A foot turns this pedal down to brake a caster and lifts its tail to release it. Positions are from its 4.5 mm pivot pin, ahead and up. It turns between cheeks 19.5 mm apart with round ends of 6 mm radius; their joining back, 6 mm up, starts 12 mm ahead and is the upper stop, and the fork's shelf starts 16 mm ahead. A spring leaf, 12 mm wide, lies 5.1 mm from the pin on a 38° slope, falling rearward. It must be pushed about 2.2 mm, tilts some 8° meanwhile, and pushes back with about 250 N; the pedal must stay down by itself. A fixed tongue, 12 mm wide, ends between (4.4, −0.1) and (5.8, −1.5) to stop the stroke. The foot gives up to 150 N at the tail. 300,000 a year.

Pad, boss, cam and stops in one piece call for moulding, and the foot's load for PA6 with 30% glass. The pad is 37 × 25 × 3 mm and reaches 22.5 mm behind the pin. With 150 N at its tail, the section behind the lug sees about 150 × 12.5 / 37.5 = 50 MPa. Lifted against the upper stop with the same 150 N, the pad bears on its front edge with 150 × 22.5 / 15 = 225 N, and the section ahead of the boss's web sees about 225 × 13 / 37.5 = 78 MPa. That is still below the 100 MPa or so at which the moist material breaks. Its front edge rests on the cheeks' back, 1 mm short of the shelf.

The cam's nose has a 1.5 mm radius and reaches 7.3 mm from the pin: the leaf's 5.1 plus the 2.2 of push. It passes centre at nearly 60° of travel. At 70° a flat on the cam meets the tongue, so the leaf's push then holds the pedal down. A lug behind the nose lands on the leaf and shares the foot's load.

The boss is 18.9 mm wide, with a 4.7 mm bore. A pocket in each side, between lug and boss, avoids a thick lump. Draft runs toward the side cores.

The part in FreeCAD (millimetres):

```python
"""Pedal. Its origin is the pivot, with the pad level; released, it sits turned by PAD_TILT, front edge down. A flat pad on a boss. Under it a cam as wide as the leaf, whose nose presses the leaf and whose flat ends the travel; the lug cushions it."""

from math import atan2, cos, radians, sin, sqrt, tan
import FreeCAD as App
import Part
from FreeCAD import Vector

BRACKET_T = 2
BRACKET_GAP = 19.5
TONGUE_KNEE = -10.5
TONGUE_SLOPE = 45
TONGUE_L = 8.6
CHEEK_R = 6
PIVOT_ARM = -21
PIVOT_D = 4.5
LEAF_KNEE = -7.6
LEAF_SLOPE = 38
SHOE_W = 12
PAD_L, PAD_W, PAD_T, PAD_R, PAD_FRONT, PAD_TILT = 37, 25, 3, 2.5, 14.5, 4
PAD_Z = (CHEEK_R + PAD_FRONT * sin(radians(PAD_TILT))) / cos(radians(PAD_TILT))  # its front edge rests on the bracket
LUG_TIP, LUG_R, LUG_WAIST, LUG_ROOT = (-7, -3.7), 1.3, (-7.8, 1), -10
PEDAL_TRAVEL, NOSE_ANGLE, NOSE_R = 70, 260, 1.5
CAM_FLANKS, CAM_HOLLOW, STRUT_TOP = (205, 315), (-4, -2.7), -0.5  # the ways that the nose's flanks face; the strut from lug to boss
STOP_FLAT = (2, 4.9)  # the cam's flat that meets the tongue: its two edges, across the tongue from the pivot
BOSS_R, WEB_T, FLOOR_T, PEDAL_PLAY, PEDAL_FLOAT = 4, 3, 2, 0.2, 0.3
DRAFT, PAD_DRAFT, ROOT_R = 0.5, 3, 0.5
LEAF_REACH = (LEAF_KNEE - PIVOT_ARM) * sin(radians(LEAF_SLOPE)) - (CHEEK_R - BRACKET_T) * cos(radians(LEAF_SLOPE))  # pivot to released leaf
NOSE_ARM = (LEAF_REACH - NOSE_R) / cos(radians(270 + LEAF_SLOPE + PAD_TILT - NOSE_ANGLE))
TONGUE_REACH = (TONGUE_KNEE - PIVOT_ARM) * cos(radians(TONGUE_SLOPE)) + CHEEK_R * sin(radians(TONGUE_SLOPE)) - TONGUE_L  # pivot to the tongue's end


def on_xz(x, z):
    return Vector(x, 0, z)


def polar(length, angle):
    return on_xz(length * cos(radians(angle)), length * sin(radians(angle)))


def tapered(outline, path, draft):
    """An outline carried along a path square to it, narrowing with draft."""
    end = outline.makeOffset2D(-path.Length * tan(radians(draft)), 2).Wires[0]
    return Part.makeLoft([outline, end.translated(path)], True)


def both_sides(half):
    return half.fuse(half.mirror(Vector(0, 0, 0), Vector(0, 1, 0)))


def drafted(outline, depth, draft):
    """An outline on XZ, carried to both sides with draft from the middle."""
    return both_sides(tapered(outline, Vector(0, depth, 0), draft))


def round_corner(before, corner, after, radius):
    """Start, middle and end of the arc that rounds a corner between two lines."""
    back, ahead = (before - corner).normalize(), (after - corner).normalize()
    half = back.getAngle(ahead) / 2
    reach = radius / tan(half)
    middle = corner + (back + ahead).normalize() * (radius / sin(half) - radius)
    return corner + back * reach, middle, corner + ahead * reach


tip, nose, top = on_xz(*LUG_TIP), polar(NOSE_ARM, NOSE_ANGLE), PAD_Z + PAD_T / 3
wall, width = tip.x + LUG_R, BRACKET_GAP - 2 * PEDAL_FLOAT

pad_core = Part.makePlane(
    PAD_L - 2 * PAD_R,
    PAD_W - 2 * PAD_R,
    Vector(PAD_FRONT - PAD_L + PAD_R, PAD_R - PAD_W / 2, PAD_Z),
)
pad_outline = pad_core.OuterWire.makeOffset2D(PAD_R).Wires[0]
pad = tapered(pad_outline, Vector(0, 0, PAD_T), PAD_DRAFT)
pad_top = max(pad.Faces, key=lambda face: face.CenterOfMass.z)
pad = pad.makeFillet(PAD_T / 2, pad_top.Edges)

# the boss and its web, with a fillet in each corner between them
root_x = WEB_T / 2 + ROOT_R
root_z = sqrt((BOSS_R + ROOT_R) ** 2 - root_x**2)
share = BOSS_R / (BOSS_R + ROOT_R)
half_turn = atan2(root_z, root_x) / 2
mid_x, mid_z = root_x - ROOT_R * cos(half_turn), root_z - ROOT_R * sin(half_turn)
web_left, web_right = on_xz(-WEB_T / 2, root_z), on_xz(WEB_T / 2, root_z)
boss_left, boss_right = on_xz(-root_x * share, root_z * share), on_xz(root_x * share, root_z * share)
boss = Part.Wire(
    Part.makePolygon([web_right, on_xz(WEB_T / 2, top), on_xz(-WEB_T / 2, top), web_left]).Edges
    + [
        Part.Arc(web_left, on_xz(-mid_x, mid_z), boss_left).toShape(),
        Part.Arc(boss_left, on_xz(0, -BOSS_R), boss_right).toShape(),
        Part.Arc(boss_right, on_xz(mid_x, mid_z), web_right).toShape(),
    ]
)

rear, front = CAM_FLANKS
facing = TONGUE_SLOPE + PAD_TILT - PEDAL_TRAVEL
inner, outer = (polar(TONGUE_REACH, facing) + polar(edge, facing - 90) for edge in STOP_FLAT)
lug_rear, lug_front = on_xz(tip.x - LUG_R, tip.z), tip + polar(LUG_R, 315)
nose_rear, nose_front = nose + polar(NOSE_R, rear), nose + polar(NOSE_R, front)
strut_end, wall_top = on_xz(0, STRUT_TOP), on_xz(wall, top)
hollow = round_corner(lug_front, on_xz(*CAM_HOLLOW), nose_rear, LUG_R)
pocket = round_corner(strut_end, on_xz(wall, STRUT_TOP), wall_top, ROOT_R)  # a pocket in each side, between lug and boss
cam = Part.Wire(
    [
        Part.Arc(lug_rear, tip + polar(LUG_R, 247.5), lug_front).toShape(),
        Part.makeLine(lug_front, hollow[0]),
        Part.Arc(*hollow).toShape(),
        Part.makeLine(hollow[2], nose_rear),
        Part.Arc(nose_rear, nose + polar(NOSE_R, (rear + front) / 2), nose_front).toShape(),
    ]
    + Part.makePolygon([nose_front, outer, inner, strut_end, pocket[0]]).Edges
    + [
        Part.Arc(*pocket).toShape(),
        Part.makeLine(pocket[2], wall_top),
        Part.makeLine(wall_top, on_xz(LUG_ROOT, top)),
        Part.Arc(on_xz(LUG_ROOT, top), on_xz(*LUG_WAIST), lug_rear).toShape(),
    ]
)

pedal = pad.fuse(drafted(boss, width / 2, DRAFT)).fuse(drafted(cam, SHOE_W / 2, DRAFT))
underside = next(face for face in pedal.Faces if abs(face.CenterOfMass.z - PAD_Z) < 1e-5)
rim = underside.OuterWire
roots = [edge for wire in underside.Wires if not wire.isSame(rim) for edge in wire.Edges]
pedal = pedal.makeFillet(ROOT_R, roots)

# the pocket's floor
floor = Part.makeBox(
    -tip.x, FLOOR_T, top - STRUT_TOP, Vector(tip.x, -FLOOR_T / 2, STRUT_TOP - ROOT_R)
)

# the pivot's hole, which widens from the middle to both sides
pivot_r = (PIVOT_D + PEDAL_PLAY) / 2
mouth_r = pivot_r + width * tan(radians(DRAFT))
pivot = both_sides(Part.makeCone(pivot_r, mouth_r, width, Vector(0, 0, 0), Vector(0, 1, 0)))

result = pedal.fuse(floor).cut(pivot)
Part.show(result)
```
